A four-pole motor's stator is a stack of 169 of these sheets, 84.5 mm long, and 20,000 motors a year need 3.38 million. The stack carries 3.05 mWb per pole at 50 Hz round a rotor 79.4 mm across, with a 0.3 mm air gap. It sits in an aluminium housing bored to 135 mm, which outgrows it by 0.1 mm when warm. Each of 24 slots takes 88 wires of 0.71 mm, inside a 0.35 mm lining and behind a 0.5 mm closing strip. Four clamping strips, 7.9 mm wide, run along the outside with their inner faces at 65.2 mm radius, at 45° to an M5 locking screw whose tip reaches in to 65 mm.

Alternating flux calls for thin, coated electrical steel: M400-50A, 0.5 mm thick as the stack's count fixes, punched in a progressive die. The outside is 135.2 mm, which leaves half of the 0.2 mm grip when the housing is warm. The bore is 80 mm.

Teeth are parallel and 5 mm wide. Six of them share a pole's flux at 1.2 T on average and about 1.9 T at the peak, so narrower ones would saturate further. Behind the slots, 11.3 mm of yoke carries half the flux at 1.6 T. Each slot opens through a 2.5 mm mouth, wide enough for the wires to drop in, and its lips hold the closing strip. The slot's outer corners have 3.5 mm radii, so the lining isn't creased.

The four strip notches and the screw notch all lie behind teeth, where the yoke has most iron to spare.

CAD program (FreeCAD, mm):

```python
"""Stator lamination."""

from math import cos, radians, tan

import FreeCAD as App
import Part
from FreeCAD import Vector

LOCK_X, LOCK_D, LOCK_L = 75, 5, 10  # a set screw through the housing keys the stator, whose fit eases as the housing warms
SHEET_T = 0.5
STATOR_D = 135
STATOR_TIGHT = 0.2
STATOR_BORE = 80
SLOTS, TOOTH_W, SLOT_MOUTH, SLOT_TOP, SLOT_FLOOR, SLOT_CORNER = 24, 5, 2.5, 42, 56.3, 3.5
CLEATS = 4
CLEAT_W = 8
CLEAT_T = 1
CLEAT_R = 66.2


def punch(corners):
    """A sheet-thick punch through corners (x, y) or (x, y, radius)."""
    points = [Vector(c[0], c[1], 0) for c in corners]
    body = Part.Face(Part.makePolygon(points + points[:1])).extrude(Vector(0, 0, SHEET_T))
    for x, y, radius in (c for c in corners if len(c) == 3):
        middle = Vector(x, y, SHEET_T / 2)
        edge = min(body.Edges, key=lambda e: e.CenterOfMass.distanceToPoint(middle))
        body = body.makeFillet(radius, [edge])
    return body


def mirrored(half):
    """The corners of an outline that is symmetric about the x axis."""
    return [(x, -y, *r) for x, y, *r in half] + half[::-1]


def slope(angle):
    return tan(radians(angle))


def slot_side(x, inset=0):
    """A point on the side of a stator slot, whose teeth are parallel."""
    return x, x * slope(180 / SLOTS) - (TOOTH_W / 2 + inset) / cos(radians(180 / SLOTS))


def ring(shape, count):
    """Copies of a shape around the z axis, the first half a pitch from the x axis."""
    return [shape.rotated(Vector(0, 0, 0), Vector(0, 0, 1), (i + 0.5) * 360 / count) for i in range(count)]


STATOR_SLOT = mirrored([(STATOR_BORE / 2 - 1, SLOT_MOUTH / 2), (SLOT_TOP - 1.2, SLOT_MOUTH / 2), (*slot_side(SLOT_TOP), 0.4), (*slot_side(SLOT_FLOOR), SLOT_CORNER)])
CLEAT_NOTCH = mirrored([(CLEAT_R - 1.5 * CLEAT_T, CLEAT_W / 2, 0.4), (STATOR_D / 2 + 1, CLEAT_W / 2)])
LOCK_NOTCH = mirrored([(LOCK_X - LOCK_L, LOCK_D / 2 + 0.15, 0.4), (STATOR_D / 2 + 1, LOCK_D / 2 + 0.15)])

slot = punch(STATOR_SLOT)
cleat = punch(CLEAT_NOTCH)

# turned so that the seam of the bore falls in a slot mouth
bore = Part.makeCylinder(STATOR_BORE / 2, SHEET_T).rotated(Vector(0, 0, 0), Vector(0, 0, 1), 180 / SLOTS)

sheet = Part.makeCylinder((STATOR_D + STATOR_TIGHT) / 2, SHEET_T).cut(bore)
sheet = sheet.cut(ring(slot, SLOTS) + ring(cleat, CLEATS) + [punch(LOCK_NOTCH)])

result = sheet
Part.show(result)
```
